- One side of a welded bracket that holds a robot arm on a wall; a second side plate stands 194 mm away, middle to middle.
- Datum: the wall's face and the bracket's top plane.
- It is welded to a back plate 10 mm thick and 226 mm high, and to a top plate folded down at its end. The fold's outer face is 307 mm from the wall, its radius is 14 mm, and it reaches 139 mm down.
- The arm stands 213 mm from the wall: 430 N of weight, and 400 N m in any direction.
- A teach pendant's holder is screwed to the outside by three M6 screws, 125, 195 and 265 mm from the wall and 23 mm under the top. The holder must come off without anyone reaching inside for nuts.
- 200 needed a year.

The worst case is the arm stretched sideways, when one cheek takes the whole couple: 400 / 0.194 = 2.1 kN, plus half the weight, 203 mm from its root. That is about 460 N m.

The cheek is 201 mm high at the root. In 6 mm plate its section modulus is 6 x 201² / 6 = 40,400 mm³, so the stress is about 11 MPa. Strength would allow less, but the pendant's M6 screws need thread, and 6 mm gives them one diameter without nuts.

The lower edge rises toward the tip, where the moment fades, and meets the top plate's fold at 139 mm. The upper corner has the fold's 14 mm radius. There is a 70 mm hole in the web. It is cut by laser from S235, tapped, and coated with the finished bracket.

CAD program (CadQuery, mm):

```python
"""Bracket cheek. The wall's face is at x = 455, and the bracket's top plane at z = 851; y = 0 is the middle of the plate."""

import cadquery as cq

WALL_OUT = 455
BRACKET_T = 6
BRACKET_BACK_T = 10
BRACKET_END = 762
BRACKET_TOP = 851
BRACKET_ROOT = WALL_OUT + BRACKET_BACK_T
BRACKET_ROOT_Z = 650
BRACKET_TIP_Z = 712
BRACKET_R = 14
HOLDER_SCREW_X = (580, 650, 720)
HOLDER_SCREW_Z = 828


def corner(x, z):
    """Selects the plate's edge across its thickness at (x, z)."""
    return cq.selectors.NearestToPointSelector((x, 0, z))


holes = [(x, HOLDER_SCREW_Z) for x in HOLDER_SCREW_X]
diameter = 6

cheek = (
    cq.Workplane("XZ")
    .polyline([
        (BRACKET_ROOT, BRACKET_ROOT_Z), (BRACKET_ROOT + 60, BRACKET_ROOT_Z),
        (BRACKET_END - 60, BRACKET_TIP_Z), (BRACKET_END, BRACKET_TIP_Z),
        (BRACKET_END, BRACKET_TOP), (BRACKET_ROOT, BRACKET_TOP),
    ])
    .close()
    .extrude(BRACKET_T / 2, both=True)
    .edges(corner(BRACKET_ROOT + 60, BRACKET_ROOT_Z)).fillet(30)
    .edges(corner(BRACKET_END - 60, BRACKET_TIP_Z)).fillet(30)
    .edges(corner(BRACKET_END, BRACKET_TOP)).fillet(BRACKET_R)
)

front = cq.Workplane("XZ", origin=(0, -BRACKET_T / 2, 0))
cheek = cheek.copyWorkplane(front).pushPoints([(BRACKET_ROOT + 90, 750)]).hole(2 * 35)
cheek = cheek.copyWorkplane(front).pushPoints(holes).hole(diameter)

result = cheek
```
